- Moving floor of a parts feeder: it raises a stack of five plastic lids through a hopper.
- Hopper: 128 × 94 mm inside. The platform must not touch its walls.
- Lids: 127 × 93 mm, 0.11 kg each. Each is hollow underneath, 119.6 × 61.6 mm at the mouth, and rests on its rim.
- Driven from below at the centre by a lift screw, end tapped M4. Two 6 mm guide rods, ends tapped M3, stand 44 mm to each side along the length. Nothing may stand above the top face.
- An inductive sensor, range 2 mm on any metal, looks up at the underside 24 mm along and 35 mm across from the centre, from 1.3 mm away at the bottom of travel.
- The drive can push 130 N if a lid jams.
- 60 a year.

The sensor asks for metal and the lids for a flat top, so this is a plain plate of aluminium 6061, milled and tumbled.

At 124 × 90 mm it runs 2 mm clear of the hopper's walls all round. It still carries the lowest lid along both long sides, on strips (90 - 61.6) / 2 = 14 mm wide. It also covers the sensor's spot.

Thickness is 6 mm. If a lid jams at one end, 130 N acts 62 mm from the screw, and 8.1 N m over 90 × 6² / 6 = 540 mm³ is 15 MPa, a little more at the screw's hole. The guide rods hold the plate level meanwhile.

One M4 and two M3 screws go in from above with countersunk heads, so the lowest lid lies flat. Corners are rounded by 4 mm.

The model, in FreeCAD:

```python
"""Lift platform."""

import FreeCAD as App
import Part
from FreeCAD import Vector

CLEAR = {3: 3.4, 4: 4.5, 5: 5.5, 6: 6.6, 8: 9}
GUIDE_X = 44
PLATFORM_PLATE = (124, 90, 6)

GUIDES = [Vector(x, 0, 0) for x in (-GUIDE_X, GUIDE_X)]


def block(x0, x1, y0, y1, z0, z1, r=0):
    """A box between those faces, its upright edges rounded by r."""
    box = Part.makeBox(x1 - x0, y1 - y0, z1 - z0, Vector(x0, y0, z0))
    if not r:
        return box
    upright = [e for e in box.Edges if e.BoundBox.ZLength > (z1 - z0) / 2]
    return box.makeFillet(r, upright)


def slab(w, d, z0, z1, r=0):
    return block(-w / 2, w / 2, -d / 2, d / 2, z0, z1, r)


def countersunk(place, m, depth):
    r = CLEAR[m] / 2
    head = 2.24 * m / 2
    profile = Part.makePolygon([
        Vector(0, 0, -depth),
        Vector(r, 0, -depth),
        Vector(r, 0, r - head),
        Vector(head, 0, 0),
        Vector(0, 0, 0),
        Vector(0, 0, -depth),
    ])
    hole = Part.Face(profile).revolve(Vector(0, 0, 0), Vector(0, 0, 1), 360)
    return hole.translated(place)


w, d, t = PLATFORM_PLATE
platform = slab(w, d, 0, t, 4)
platform = platform.cut(countersunk(Vector(0, 0, t), 4, t))
for guide in GUIDES:
    platform = platform.cut(countersunk(guide + Vector(0, 0, t), 3, t))

result = platform
Part.show(result)
```
